Upper body plate of a racing quadcopter; the battery is strapped on top of it.

- Datum: frame centre, x right, y forward.
- Below: eight M3 standoffs, 4.8 mm across, at (±25.2, ±56.3) and (±32.2, ±40.3).
- Side plates 1.5 mm thick at x ±26, each with 11 mm tabs at y ±20.
- Above: two M2.5 posts at (±19.5, 35).
- A 35 mm wide camera plate at y 66.5 and two 4.8 mm posts at (±16, 78.5) rise past it from below.
- Battery up to 35 mm wide, held by two 25 mm straps at y 7.3 and -29.9. A 3 mm aerial tube stands at (0, -66.3).
- Propeller discs of 127 mm turn about (±97.5, ±78.2); stay outside them in plan.
- Load: 25 N from the battery and equipment in a hard landing.
- 3,000 a year, from a shop that routes sheet but stocks no carbon.

The side plates support this plate along the battery, so 1.5 mm phenolic laminate is enough to try, drilled and routed in one setting.

Four ears reach out to the standoffs and stop 6.5 mm short of the propeller discs. Between them the body narrows to 53.6 mm. The side-plate slots would break through that edge, so it bulges by 1.5 mm round each one and leaves about 1.2 mm outside the slot's end reliefs. Those 2.2 mm reliefs let square tabs seat in a routed slot.

The front is an open notch, 40.8 mm wide, which clears the camera plate by 2.9 mm a side. Its rounded horns end 4.1 mm short of the front posts. Strap slots are 27.5 x 2.5 mm, with 42 mm between left and right for the pack. Twenty-five hexagonal holes save mass and keep webs of about 2 mm at the closest pairs. The thinnest place is behind the aerial hole, where the rounded tail leaves 1.0 mm; next come those beside the slots. All of them need a landing test.

The model, in FreeCAD:

```python
"""Deck."""

import math
import FreeCAD as App
import Part
from FreeCAD import Vector

PLATE_T = 1.5
M3_CLEAR = 3.2
M25_CLEAR = 2.7
HEX_CORNER_R = 0.8  # left by the 1.5 cutter
TAB_PLAY = 0.15
SLOT_RELIEF_D = 2.2
MOTOR_X, MOTOR_Y = 97.5, 78.2
SWEEP = 23.5
ROOT_BOLT, ROOT_BOLT_PITCH = -75, 17.5
REAR_POST = (19.5, 35)
BODY_HALF_W, BULGE, BULGE_RAMP = 26.8, 1.5, 2
TAIL = [(0, -75.7, 25), (20.3, -59.8, 7)]
EAR_EDGE, EAR_OUTER, EAR_INNER = -70, 13, -10.8  # along and across the arm
WAIST_END, WAIST_R = 30.2, 4
HORN_X, HORN_ROOT = 25, 62.4
HORN_W, HORN_TIP, NOTCH_Y = 4.6, 75, 57.5
DECK_HEX = 8.2
DECK_HEXES = [(5.3, -52), (15.9, -52), (10.6, -42.5), (5.3, -33), (10.6, -23.5), (5.3, -14), (9.4, -4.6),
              (15, 5.3), (9.4, 15.3), (15, 25), (0, 27.5), (9.4, 38), (15.7, 48.4)]
STRAP_X, STRAP_Y, STRAP_PITCH, STRAP_L, STRAP_W = 22.4, -11.3, 37.2, 27.5, 2.5
AERIAL_Y = -66.3
SIDE_X = 26
SIDE_TAB, SIDE_TAB_Y = 11, 20


def polar(radius, angle):
    return radius * math.cos(math.radians(angle)), radius * math.sin(math.radians(angle))


def on_arm(along, across):
    """Where a point of the front right arm lies in the frame."""
    (ax, ay), (bx, by) = polar(along, SWEEP), polar(across, SWEEP + 90)
    return MOTOR_X + ax + bx, MOTOR_Y + ay + by


def both_sides(half):
    """The right half's points, then their mirror images on the way back."""
    return [*half, *[(-p[0], *p[1:]) for p in reversed(half) if p[0]]]


def fore_and_aft(points):
    return [(x, way * y) for way in (1, -1) for x, y in points]


ROOT_BOLTS = fore_and_aft(both_sides([on_arm(ROOT_BOLT, way * ROOT_BOLT_PITCH / 2) for way in (1, -1)]))
REAR_POSTS = both_sides([REAR_POST])


def plate(edges):
    """The closed profile's edges, extruded to the plate's thickness."""
    return Part.Face(Part.Wire(edges)).extrude(Vector(0, 0, PLATE_T))


def outline(corners):
    """A plate through corners (x, y, radius), anticlockwise."""
    points = [Vector(x, y, 0) for x, y, _ in corners]
    arcs = []
    for i, corner in enumerate(points):
        radius = corners[i][2]
        back = (points[i - 1] - corner).normalize()
        ahead = (points[(i + 1) % len(points)] - corner).normalize()
        half_angle = back.getAngle(ahead) / 2
        setback = radius / math.tan(half_angle)
        middle = (back + ahead).normalize() * (radius / math.sin(half_angle) - radius)
        arcs.append((corner + back * setback, corner + middle, corner + ahead * setback))
    edges = []
    for i, arc in enumerate(arcs):
        edges.append(Part.LineSegment(arcs[i - 1][2], arc[0]).toShape())
        edges.append(Part.Arc(*arc).toShape())
    return plate(edges)


def hexagon(flats):
    """A lightening hole with its points along y."""
    return outline([(*polar(flats / math.sqrt(3), angle), HEX_CORNER_R) for angle in range(30, 390, 60)])


def relief_offset(tab):
    """From a slot's middle to its round reliefs, whose rims locate the tab's corners."""
    return round((tab + TAB_PLAY) / 2 - math.sqrt(SLOT_RELIEF_D**2 - PLATE_T**2) / 2, 2)


def round_slot(width, shoulder, tip):
    """A slot along y, straight up to the shoulders and round from there to the tips."""
    x = width / 2
    a, b = Vector(x, -shoulder, 0), Vector(x, shoulder, 0)
    c, d = Vector(-x, shoulder, 0), Vector(-x, -shoulder, 0)
    return plate([
        Part.LineSegment(a, b).toShape(),
        Part.Arc(b, Vector(0, tip, 0), c).toShape(),
        Part.LineSegment(c, d).toShape(),
        Part.Arc(d, Vector(0, -tip, 0), a).toShape(),
    ])


def tab_slot(tab):
    """The slot for a tab that lies along y."""
    width, radius = PLATE_T + TAB_PLAY, SLOT_RELIEF_D / 2
    shoulder = relief_offset(tab) - math.sqrt(radius**2 - (width / 2)**2)
    return round_slot(width, shoulder, relief_offset(tab) + radius)


def bulge(y):
    """The corners that carry the body's edge round a side plate's slot at y."""
    near, far, out = SIDE_TAB / 2, SIDE_TAB / 2 + BULGE_RAMP, BODY_HALF_W + BULGE
    return [(BODY_HALF_W, y - far, 2), (out, y - near, 2), (out, y + near, 2), (BODY_HALF_W, y + far, 2)]


def body_side(slots):
    """The deck's right edge, from the tail over both arm ears to the root of the horn."""
    ear = [(BODY_HALF_W, WAIST_END, WAIST_R), (*on_arm(EAR_EDGE, EAR_INNER), 1), (*on_arm(EAR_EDGE, EAR_OUTER), 2)]
    rear_ear = [(x, -y, radius) for x, y, radius in reversed(ear)]
    return [*TAIL, *rear_ear, *[corner for y in slots for corner in bulge(y)], *ear, (HORN_X, HORN_ROOT, 1.6)]


def at(points, shape):
    """A copy of the shape at each point."""
    return [shape.translated(Vector(x, y, 0)) for x, y in points]


horn = [(HORN_X, HORN_TIP, 2.2), (HORN_X - HORN_W, HORN_TIP, 2.2), (HORN_X - HORN_W, NOTCH_Y, 3)]
deck = outline(both_sides(body_side((-SIDE_TAB_Y, SIDE_TAB_Y)) + horn))

straps = both_sides([(STRAP_X, STRAP_Y + way * STRAP_PITCH / 2) for way in (1, -1)])
side_tabs = fore_and_aft(both_sides([(SIDE_X, SIDE_TAB_Y)]))
m3_holes = ROOT_BOLTS + both_sides([(0, AERIAL_Y), (STRAP_X, STRAP_Y)])
deck = deck.cut([
    *at(both_sides(DECK_HEXES), hexagon(DECK_HEX)),
    *at(straps, round_slot(STRAP_W, (STRAP_L - STRAP_W) / 2, STRAP_L / 2)),
    *at(side_tabs, tab_slot(SIDE_TAB)),
    *at(m3_holes, Part.makeCylinder(M3_CLEAR / 2, PLATE_T)),
    *at(REAR_POSTS, Part.makeCylinder(M25_CLEAR / 2, PLATE_T)),
])

result = deck
Part.show(result)
```
